In a small toy robot one AAA cell, up to 10.5 mm across and 44.5 mm long, lies upright in the back of a two-shell body, and this part must keep it enclosed even when the shells are pulled apart. Take the middle of the body's outer back face as datum, x across, y up, depth inward. The shells trap the part between the back wall, whose inside is 1.2 mm deep at the seam and 1.5 mm at x = ±14.8, and fingers at y = ±21, which reach in to x = ±12.2 and lie 2.93 mm deep at x = ±14.2 and 2.97 mm at their tips. A door of 22 × 51.8 mm lies on it at 1.5 mm depth; two 5 mm hooks at y = ±12 swing in and reach under it to x = 13.2, 2.8 mm deep. The door's 2.2 mm screw stands at x = −6.3, threaded from 4.9 to 9.3 mm deep, and must be able to back out while captive. Each end takes a 0.4 mm contact plate, 10.4 mm wide, with a 3 mm solder tag; the plus plate's pip stands 1.1 mm proud, and the minus spring needs about 3 mm. We build 100,000 a year.

The cell must stay shut in without help from the shells, so bay, screw boss and hook seats all belong to one ABS moulding.

- A flat flange, 28.4 × 51.8 × 1.2 mm, sits 1.5 to 2.7 mm deep. That leaves 0.23 to 0.27 mm to the fingers.
- The bay is 10.9 mm wide, 49.1 mm long and offset 5 mm to one side, which leaves room for the screw on the other. Its floor is 10.8 mm under the door, 0.3 mm more than the largest cell.
- At each end two ribs form a 1 mm slot for the contact plate. A slit in the floor lets the tag through, where it can be bent over and soldered.
- Two notches let the hooks swing in. The flange beyond them gives about 1.3 mm of hold. Their walls lean 3 degrees, because steel shuts on steel there.
- The boss has a 1.7 mm pilot under a 2.6 mm counterbore, into which most of the loosened thread can retreat; the last turn or so lifts the door.

CAD program (FreeCAD, mm):

```python
"""Battery holder. The origin is the middle of the body's outer back face; z points out of the back, so depths are negative."""

from math import radians, tan
import FreeCAD as App
import Part
from FreeCAD import Vector

WALL = 1.2
DRAFT = 1
SLOPE = tan(radians(DRAFT))
SHUT_OFF = tan(radians(3))  # notches, where steel shuts on steel
LEAD_IN = 0.3
BAY_W, BAY_L, BAY_X, BAY_FLOOR = 10.9, 49.1, 5, -12.3
DOOR_TOP = -0.3
HOLDER_TOP = DOOR_TOP - WALL
HOLDER_W, HOLDER_L = 28.4, 51.8
TAB_Y = 12
TAB_W = 5
TAB_PLAY = 0.1
SCREW_X = -6.3
SCREW_D = 2.2
SCREW_L = 9
SCREW_PILOT = 1.7
WAIST_L = 4.6
SCREW_ROOM = 2.6
CONTACT_SLOT = 1
CONTACT_RIB = 1
TAG_W = 3


def outline(sides, z):
    """A rectangle with sides (x0, x1, y0, y1), as a wire at height z."""
    x0, x1, y0, y1 = sides
    return Part.makePolygon([Vector(x0, y0, z), Vector(x1, y0, z), Vector(x1, y1, z), Vector(x0, y1, z), Vector(x0, y0, z)])


def inset(sides, by):
    """The same rectangle with every side moved inward."""
    x0, x1, y0, y1 = sides
    return (x0 + by, x1 - by, y0 + by, y1 - by)


def drafted(sides, z0, z1, slope=SLOPE):
    """A pad or pocket that narrows from z0 to z1."""
    return Part.makeLoft([outline(sides, z0), outline(inset(sides, abs(z1 - z0) * slope), z1)], True, True)


def straight(sides, z0, z1):
    x0, x1, y0, y1 = sides
    return Part.makeBox(x1 - x0, y1 - y0, z1 - z0, Vector(x0, y0, z0))


def boss(x, y, d, z0, z1, slope=SLOPE):
    """A round boss or hole of diameter d at z0 that narrows toward z1."""
    way = 1 if z1 > z0 else -1
    height = abs(z1 - z0)
    return Part.makeCone(d / 2, d / 2 - height * slope, height, Vector(x, y, z0), Vector(0, 0, way))


def bore(x, y, d, z0, z1, mouth=LEAD_IN):
    """A straight seat from its chamfered mouth at z0 to z1."""
    way = 1 if z1 > z0 else -1
    axis = Vector(0, 0, way)
    seat = z0 + way * mouth
    chamfer = Part.makeCone(d / 2 + mouth + 0.1, d / 2, mouth + 0.1, Vector(x, y, z0 - way * 0.1), axis)
    return chamfer.fuse(Part.makeCylinder(d / 2, abs(z1 - seat), Vector(x, y, seat), axis))


BAY = (BAY_X - BAY_W / 2, BAY_X + BAY_W / 2, -BAY_L / 2, BAY_L / 2)
HOOK_TOP = HOLDER_TOP - WALL - TAB_PLAY


def tab_notches():
    """Room for the door's hooks to swing in under the holder's own wing, so that the cell stays shut in if the shells are parted."""
    notches = []
    for y in (TAB_Y, -TAB_Y):
        notch = (BAY_X, BAY_X + BAY_W / 2 + WALL + 0.3, y - TAB_W / 2 - 0.6, y + TAB_W / 2 + 0.6)
        notches.append(drafted(notch, HOLDER_TOP, HOOK_TOP - WALL - 1.2, SHUT_OFF))
    return notches


under = HOLDER_TOP - WALL
holder = straight((-HOLDER_W / 2, HOLDER_W / 2, -HOLDER_L / 2, HOLDER_L / 2), under, HOLDER_TOP)
holder = holder.makeFillet(0.5, [e for e in holder.Edges if e.BoundBox.ZLength > WALL / 2])
holder = holder.fuse(drafted(inset(BAY, -WALL), under, BAY_FLOOR - WALL))
holder = holder.fuse(boss(SCREW_X, 0, 2.2 * SCREW_D, under, DOOR_TOP - SCREW_L)).removeSplitter()
# the bay widens toward its open top
holder = holder.cut(drafted(BAY, BAY_FLOOR, HOLDER_TOP, -0.7 * SLOPE))
for end in (1, -1):
    # two ribs and a slot in the floor hold each contact plate
    near = end * (BAY_L / 2 - CONTACT_SLOT)
    y0, y1 = sorted((near - end * CONTACT_RIB, near))
    for x in (BAY_X - BAY_W / 2 + 0.5, BAY_X + BAY_W / 2 - 0.5):
        holder = holder.fuse(drafted((x - 1.2, x + 1.2, y0, y1), BAY_FLOOR, HOLDER_TOP - 1.5, 0.6 * SLOPE))
    y0, y1 = sorted((near, end * BAY_L / 2))
    holder = holder.cut(straight((BAY_X - TAG_W / 2 - 0.2, BAY_X + TAG_W / 2 + 0.2, y0, y1), BAY_FLOOR - WALL, BAY_FLOOR))
for notch in tab_notches():
    holder = holder.cut(notch)
holder = holder.cut(boss(SCREW_X, 0, SCREW_ROOM, HOLDER_TOP, DOOR_TOP - WAIST_L + LEAD_IN))
holder = holder.cut(bore(SCREW_X, 0, SCREW_PILOT, DOOR_TOP - WAIST_L + LEAD_IN, DOOR_TOP - SCREW_L - 1, mouth=0.2))

result = holder.removeSplitter()
Part.show(result)
```
